- Link of a palletizing robot from shoulder A to elbow B, parallel axes 870 mm apart. Heights run along the axes from the robot's centre plane.
- A: drive output Ø215 at 140, twenty M12 on Ø150; case Ø250 up to 131, housing up to 70, heads of the case's M12 screws on Ø272 up to 72. Peak 10.4 kN·m.
- B: output Ø170 at 124, twelve M12 on Ø125; case Ø198 up to 116, housing up to 100. Peak 4.0 kN·m.
- Eleven lines enter at 250 from A on the drives' side; ten leave at 715 on the far side, the earth lead ends at B; spare entry at 480. Grommets Ø64 × 16, rings with four M5 on 40 × 68.
- Hose clamps, M10, at 255 and 560, height 232.
- Covers on the hubs' far side: Ø204 with six M5 on Ø190 (A), Ø182 with six M5 on Ø167 (B).
- Zero gauge: a reamed Ø6 hole in each hub's rim, at −90° (A) and 90° (B) from line A–B.
- Stops strike at radius 207, height 91 (A, 260 kN) and 165, height 113 (B, 135 kN); lug faces at −32°, 45° and 156°, 214° from line A–B.
- Dust, splashes. 200 a year.

Two drives on one side, lines inside and crash lugs make a hollow shape that would take many welds. At 200 a year a sand casting suits, and ductile iron gives stiffness and bears the lugs' blows.

The beam has 14 mm walls and narrows to 148 mm. As a rounded hollow section 99 mm deep, it takes 10.4 kN·m at about 55 MPa there. A crash at A brings five times that torque to the hub, so it needs a test.

Each hub reaches over its drive's case and ends 3 to 4 mm from the housing; at A it clears the case's screw heads by 2 mm. Webs of 35 and 30 mm carry the M12 screws; twenty at 65 kN and 0.15 friction hold 14.6 kN·m at the shoulder. Open pockets on the far side let a wrench in.

The ports lie on the beam's middle line, where bending is least. Each is bored to 64 mm over a smaller cast hole, which leaves a shoulder for the grommet. The casting is parted at height 150 and drafted both ways. Joint faces and seats are milled.

CAD program (CadQuery, mm):

```python
"""Lower arm."""

import math
import cadquery as cq

ARM_LENGTH = 870  # from J2, the axis at A, to J3, the axis at B
PITCH = {3: 0.5, 4: 0.7, 5: 0.8, 6: 1, 8: 1.25, 10: 1.5, 12: 1.75, 16: 2, 20: 2.5}
TAP_DRILL = {3: 2.5, 4: 3.3, 5: 4.2, 6: 5, 8: 6.8, 10: 8.5, 12: 10.2, 16: 14, 20: 17.5}
CLEAR = {3: 3.4, 4: 4.5, 5: 5.5, 6: 6.6, 8: 9, 10: 11, 12: 13.5, 16: 17.5, 20: 22}


class ZERO_PIN:  # each axis has a reamed hole on either side of its gap; a gauge enters both when it stands at zero
    d = 6
    deep = 8


LEAD = 0.8  # lead-in chamfer of seats
STOCK = 3
DRAFT = 2


class J2:
    case = 250
    front = 105
    output = 215
    output_screws = (20, 150, 12)


class J3:
    case = 198
    front = 58
    output = 170
    output_screws = (12, 125, 12)


class SHOULDER:
    seat = 35


ARM_PARTING = 150
ARM_ROWS = [(40, 132, 100, 196), (150, 116, 108, 226), (290, 86, 122, 236), (450, 75, 130, 236), (610, 74, 130, 229),
            (740, 90, 127, 213), (835, 116, 125, 194)]  # along, half width, inner side, outer side
ARM_WALL, ARM_ROOM = 14, (140, 765)


class ARM_PORTS:
    d = 64
    long = 16
    shoulder = 4
    cored = 58
    boss = 96
    inner = [(250, 110), (480, 122)]
    outer = (715, 224)


class SHOULDER_HUB:
    r = 152
    near = 74
    web = 175
    top = 246
    boss = 112
    pocket = 88
    bay = None
    cover = 204
    screws = (6, 190, 5)
    lugs = ((-32, 45), 240, 70)


class ELBOW_HUB:
    r = 138
    near = 103
    web = 154
    top = 204
    boss = 104
    pocket = 75
    bay = (118, 168, 184)
    cover = 182
    screws = (6, 167, 5)
    lugs = ((156, 214), 185, 50)


ARM_CLAMPS = (255, 560)  # sleeve clamps along the arm


class ELBOW:
    seat = 66


def oblong(x0, x1, y0, y1, r):
    return cq.Sketch().push([((x0 + x1) / 2, (y0 + y1) / 2)]).rect(x1 - x0, y1 - y0).reset().vertices().fillet(r).reset()


def turned(profile):
    """The solid of a profile (radius, height[, corner radius]) about the Z axis."""
    points = [cq.Vector(*corner[:2]) for corner in profile]
    wire = cq.Workplane("XZ").moveTo(*profile[0])
    for k in range(1, len(profile)):
        p = points[k]
        if len(profile[k]) == 2:
            wire = wire.lineTo(p.x, p.y)
            continue
        r = profile[k][2]
        u, v = (points[k - 1] - p).normalized(), (points[(k + 1) % len(points)] - p).normalized()
        half = u.getAngle(v) / 2
        start, end = p + u * (r / math.tan(half)), p + v * (r / math.tan(half))
        middle = p + (u + v).normalized() * (r / math.sin(half) - r)
        wire = wire.lineTo(start.x, start.y).threePointArc((middle.x, middle.y), (end.x, end.y))
    return wire.close().revolve(360, (0, 0, 0), (0, 1, 0))


def rod(d, z0, z1, at=(0, 0)):
    return cq.Workplane("XY", origin=(*at, z0)).circle(d / 2).extrude(z1 - z0)


def placed(tool, spots):
    """The tool at every point of a workplane."""
    return spots.eachpoint(lambda at: tool.val().moved(at), True)


def section(x, half, z0, z1, mid, slope):
    """A link's outline across X at x, widest at height mid. Both halves lean in by slope."""
    edges = []
    for high in (z1 - mid, z0 - mid):
        lean = min(slope * abs(high), 0.6 * half)
        turns = [k * math.pi / 400 for k in range(401)]
        rise = [abs(math.sin(t)) ** 0.5 if 0 < k < 400 else 0 for k, t in enumerate(turns)]
        fine = [cq.Vector(x, (half - lean * r) * math.copysign(abs(math.cos(t)) ** 0.5, math.cos(t)), mid + high * r) for t, r in zip(turns, rise)]
        run = [0]
        for a, b in zip(fine, fine[1:]):
            run.append(run[-1] + (b - a).Length)
        points = [fine[0]]
        for k in range(1, 16):
            s = run[-1] * k / 16
            i = max(j for j, length in enumerate(run) if length <= s)
            points.append(fine[i] + (fine[i + 1] - fine[i]) * ((s - run[i]) / (run[i + 1] - run[i])))
        points.append(fine[-1])
        ways = [cq.Vector(0, -lean, way * high).normalized() * (run[-1] / 16) for way in (1, -1)]
        edges.append(cq.Edge.makeSpline(points, tangents=ways, parameters=list(range(17)), scale=False))
    return cq.Wire.assembleEdges(edges)


def even(rows, count):
    """Rows at even steps, on curves that pass through the given ones and never overshoot them."""
    steps = [b[0] - a[0] for a, b in zip(rows, rows[1:])]
    rates = [[(v - u) / h for u, v in zip(a, b)] for a, b, h in zip(rows, rows[1:], steps)]
    slopes = [rates[0], *([2 * p * q / (p + q) if p * q > 0 else 0 for p, q in zip(a, b)] for a, b in zip(rates, rates[1:])), rates[-1]]
    out = []
    for i in range(count):
        s, k = i * sum(steps) / (count - 1), 0
        while k < len(steps) - 1 and s > steps[k]:
            s, k = s - steps[k], k + 1
        t, h = s / steps[k], steps[k]
        out.append([(1 + 2 * t) * (1 - t) ** 2 * a + t * (1 - t) ** 2 * h * p + t * t * (3 - 2 * t) * b + t * t * (t - 1) * h * q
                    for a, b, p, q in zip(rows[k], rows[k + 1], slopes[k], slopes[k + 1])])
    return out


def flowing(rows, mid, count=14):
    """A smooth solid along X through rows (x, half width, z0, z1), drafted both ways from the parting at z = mid."""
    sections = [section(*row, mid, math.tan(math.radians(DRAFT))) for row in even(rows, count)]
    return cq.Workplane(obj=cq.Solid.makeLoft(sections))


def facing(z, d):
    return rod(d, z, z + STOCK + 8)


def boring(d, top, bottom):
    """With a lead-in, a seat H7."""
    r = d / 2
    return turned([(0, bottom), (r, bottom), (r, top - LEAD), (r + LEAD, top), (r + LEAD, top + 1), (0, top + 1)])


def drilling(d, top, bottom):
    return turned([(0, bottom - 0.3 * d), (d / 2, bottom), (d / 2, top + 1), (0, top + 1)])


def seating(d, head, top, z):
    """The point of a drill d, in which a head comes to rest at z; a jig has no flat cutter"""
    return drilling(d, top, z + 0.3 * (d - head))


def stepped(d, top, bottom, drill, drilled):
    """A finished hole d with its smaller drilled hole below."""
    return turned([(0, drilled - 0.3 * drill), (drill / 2, drilled), (drill / 2, bottom), (d / 2, bottom), (d / 2, top + 1), (0, top + 1)])


def reaming(d, top, bottom, spare):
    return stepped(d, top, bottom, d - 0.2, bottom - spare)


def tapping(size, top, bottom):
    """size: a metric coarse diameter."""
    return stepped(size, top, bottom, TAP_DRILL[size], bottom - 3 * PITCH[size])


def facing_to(origin, normal):
    """A set-up plane."""
    return cq.Plane(origin, (1, 0, 0), normal)


UP = (0, 0, 1)
DOWN = (0, 0, -1)
NORTH = (0, 1, 0)
SOUTH = (0, -1, 0)

HUBS = [(SHOULDER_HUB, J2, SHOULDER.seat + J2.front, 0), (ELBOW_HUB, J3, ELBOW.seat + J3.front, ARM_LENGTH)]
ARM_ZEROS = [facing_to((0, 3 - SHOULDER_HUB.r, SHOULDER_HUB.near + 15), SOUTH), facing_to((ARM_LENGTH, ELBOW_HUB.r - 1, ELBOW_HUB.near + 15), NORTH)]
ARM_SEATS = [facing_to((x, 0, z), way) for (x, z), way in zip([*ARM_PORTS.inner, ARM_PORTS.outer], (DOWN, DOWN, UP))]
CLAMP_SEAT = 232


def arm_outside():
    s, e = SHOULDER_HUB, ELBOW_HUB
    body = flowing(ARM_ROWS, ARM_PARTING)
    body = body.union(turned([
        (0, s.near - STOCK), (s.r - 4, s.near - STOCK), (s.r, ARM_PARTING), (s.r - 2, 180, 22), (s.boss + 4, 186, 8),
        (s.boss - 4, s.top - 2), (s.cover / 2 + 2, s.top + STOCK), (0, s.top + STOCK)]))
    body = body.union(turned([
        (0, e.near - STOCK), (e.r - 2, e.near - STOCK), (e.r, ARM_PARTING), (e.r - 3, 176, 24), (e.boss, e.top - 2),
        (e.cover / 2 + 3, e.top - 1), (e.cover / 2 + 2, e.top + STOCK), (0, e.top + STOCK)]).translate((ARM_LENGTH, 0, 0)))
    for x in ARM_CLAMPS:
        body = body.union(turned([(0, 215), (22, 215), (15, CLAMP_SEAT + 7), (0, CLAMP_SEAT + 7)]).translate((x, 0, 0)))
    boss = turned([(0, -25), (ARM_PORTS.boss / 2 + 1.5, -25), (ARM_PORTS.boss / 2, STOCK), (0, STOCK)])
    for seat in ARM_SEATS:
        body = body.union(placed(boss, cq.Workplane(seat)))
    for hub, _, _, x in HUBS:  # stop lugs
        angles, reach, wide = hub.lugs
        for a, way in zip(angles, (1, -1)):
            lug = oblong(hub.r - 22, reach + 2, *sorted((-2 * way, wide * way)), 8)
            parting = cq.Workplane("XY", origin=(x, 0, ARM_PARTING)).transformed(rotate=(0, 0, a))
            for z in (hub.near + 2, ARM_PARTING + 6):
                body = body.union(parting.placeSketch(lug).extrude(z - ARM_PARTING, taper=DRAFT))
    return body


def beam_room():
    """The beam's hollow with its three ports."""
    rows = [(x, half - ARM_WALL, z0 + ARM_WALL, z1 - ARM_WALL) for x, half, z0, z1 in even(ARM_ROWS, 33) if ARM_ROOM[0] <= x <= ARM_ROOM[1]]
    beam = flowing(rows, ARM_PARTING + 12, count=10)
    for x, _ in ARM_PORTS.inner:
        beam = beam.union(rod(ARM_PORTS.cored, 100, ARM_PARTING + 20, (x, 0)))
    root = (
        cq.Workplane("XY", origin=(0, 0, ARM_PARTING))
        .placeSketch(oblong(88, 170, -82, 82, 14))
        .extrude(190 - ARM_PARTING)
        .cut(rod(2 * SHOULDER_HUB.pocket + 44, ARM_PARTING - 1, 191))
    )
    beam = beam.union(root)  # cores out the root
    z0, z1 = ELBOW_HUB.web + STOCK, ELBOW_HUB.bay[1] + 2
    beam = beam.union(cq.Workplane("XY", origin=(770, 0, z0)).rect(40, 136).extrude(z1 - z0))  # opens into the elbow hub
    x, z = ARM_PORTS.outer
    beam = beam.cut(rod(ARM_PORTS.d + 16, z - ARM_PORTS.long - ARM_PORTS.shoulder, z, (x, 0)))  # a boss under the outer port's shoulder
    return beam.union(rod(ARM_PORTS.cored, ARM_PARTING + 20, 240, (x, 0)))


def hub_pockets(hub, unit, face, x):
    """Each hub's two pockets."""
    r, seat = unit.case / 2 + 5, unit.output / 2 - STOCK
    floor = [(hub.bay[0], hub.web + STOCK, 5), (*hub.bay[:2], 5), (hub.pocket, hub.bay[2], 5)] if hub.bay else [(hub.pocket, hub.web + STOCK, 2)]
    inner = turned([(0, hub.near - STOCK), (r, hub.near - STOCK), (r, face - 6 - STOCK), (seat, face - 6 - STOCK), (seat, face - STOCK), (0, face - STOCK)])
    outer = turned([(0, hub.web + STOCK), *floor, (hub.pocket, hub.top + STOCK), (0, hub.top + STOCK)])
    return inner.translate((x, 0, 0)), outer.translate((x, 0, 0))


arm = arm_outside().cut(beam_room())
for hub in HUBS:
    for pocket in hub_pockets(*hub):
        arm = arm.cut(pocket)

for hub, unit, face, x in HUBS:
    # The side of a hub that takes a reducer's output.
    inside = cq.Workplane(facing_to((x, 0, face), DOWN))
    arm = (
        arm.cut(placed(facing(face - hub.near, 2 * hub.r + 4), inside))
        .cut(placed(rod(unit.case + 4, 6, 6 + STOCK + 1), inside))
        .cut(placed(boring(unit.output, 6, 0), inside))
    )

    outside = cq.Workplane("XY", origin=(x, 0, 0))
    count, circle, size = unit.output_screws
    output_screws = outside.polarArray(circle / 2, 180 / count, 360, count)
    spot = rod(20, hub.web, hub.web + STOCK + 1)
    arm = (
        arm.cut(placed(facing(hub.top, hub.cover + 10), outside))
        .cut(placed(spot, output_screws))
        .cut(placed(drilling(CLEAR[size], hub.web, face - 2), output_screws))
    )
    if hub is ELBOW_HUB:
        arm = arm.cut(placed(spot, outside))

    count, circle, size = hub.screws
    cover_screws = outside.polarArray(circle / 2, 180 / count, 360, count)
    arm = arm.cut(placed(tapping(size, hub.top, hub.top - 12), cover_screws))

for seat in ARM_SEATS:
    port = cq.Workplane(seat)
    arm = (
        arm.cut(placed(facing(0, ARM_PORTS.boss + 4), port))
        .cut(placed(boring(ARM_PORTS.d, 0, -ARM_PORTS.long), port))
        .cut(placed(tapping(5, 0, -10), port.rarray(40, 68, 2, 2)))
    )

earth = cq.Workplane("XY", origin=(ARM_LENGTH, 0, ELBOW_HUB.web))
arm = arm.cut(placed(tapping(6, 0, -13), earth))

clamps = cq.Workplane("XY", origin=(0, 0, CLAMP_SEAT)).pushPoints([(x, 0) for x in ARM_CLAMPS])
arm = arm.cut(placed(seating(25, 24, 8, 0), clamps)).cut(placed(tapping(10, 0, -26), clamps))

for zero in ARM_ZEROS:
    arm = arm.cut(placed(reaming(ZERO_PIN.d, 3, -ZERO_PIN.deep, spare=0.5), cq.Workplane(zero)))

result = arm
```
